Grease has to stay in, and mud out, at the open outer end of an implement's wheel hub. The hub is 117 mm across; its end face has a 1 mm outer chamfer, a 97 mm mouth and three M5 threads equally spaced on a 106 mm circle. Inside, the spindle's end stops 10 mm short of that face. The wheel is taken off over the closed hub, and the hole in its disc is 117.4 mm. No load acts but knocks from clods and stones. The yearly need is 80.

Since the spindle ends 10 mm inside the hub, the cover needs no dome. A flat disc does, laser-cut from S235 and zinc-plated, with no pressing tool to pay for at 80 a year.

Its diameter is 117 mm, the same as the hub. Anything over 117.4 mm would trap the wheel. The disc rests on a ring about 9 mm wide round the mouth. Bare, that joint leaks: a laser-cut plate touches a turned face only in places, and water and fine mud creep in between. So the whole width of the ring gets a thin coat of oil-resistant silicone sealant each time the cap is screwed on, and what squeezes out at the edge is wiped off, so that the wheel still passes. The sealant is a neutral-curing one, since the acid that other silicones give off attacks zinc and steel.

Three 5.5 mm holes on the 106 mm circle take M5 cap screws. Their 8.5 mm heads end 1.25 mm inside the rim, so the wheel passes them too. At 4 mm the disc is stiff enough to stay flat between three screws and to take a knock from a stone.

CAD program (CadQuery, mm):

```python
"""Hub cap."""

import cadquery as cq

HUB_D = 117
HUB_CAP_T = 4
HUB_CAP_PCD = 106
CLEAR = {3: 3.4, 4: 4.5, 5: 5.5, 6: 6.6, 8: 9, 10: 11, 12: 13.5, 16: 17.5, 20: 22}


def make_hub_cap():
    """Small enough for the rim to pass over it. It is set on the hub's end face with silicone sealant."""
    return (
        cq.Workplane("XY")
        .circle(HUB_D / 2)
        .extrude(HUB_CAP_T)
        .faces(">Z")
        .workplane()
        .polarArray(HUB_CAP_PCD / 2, 0, 360, 3)
        .hole(CLEAR[5])
    )


result = make_hub_cap()
```
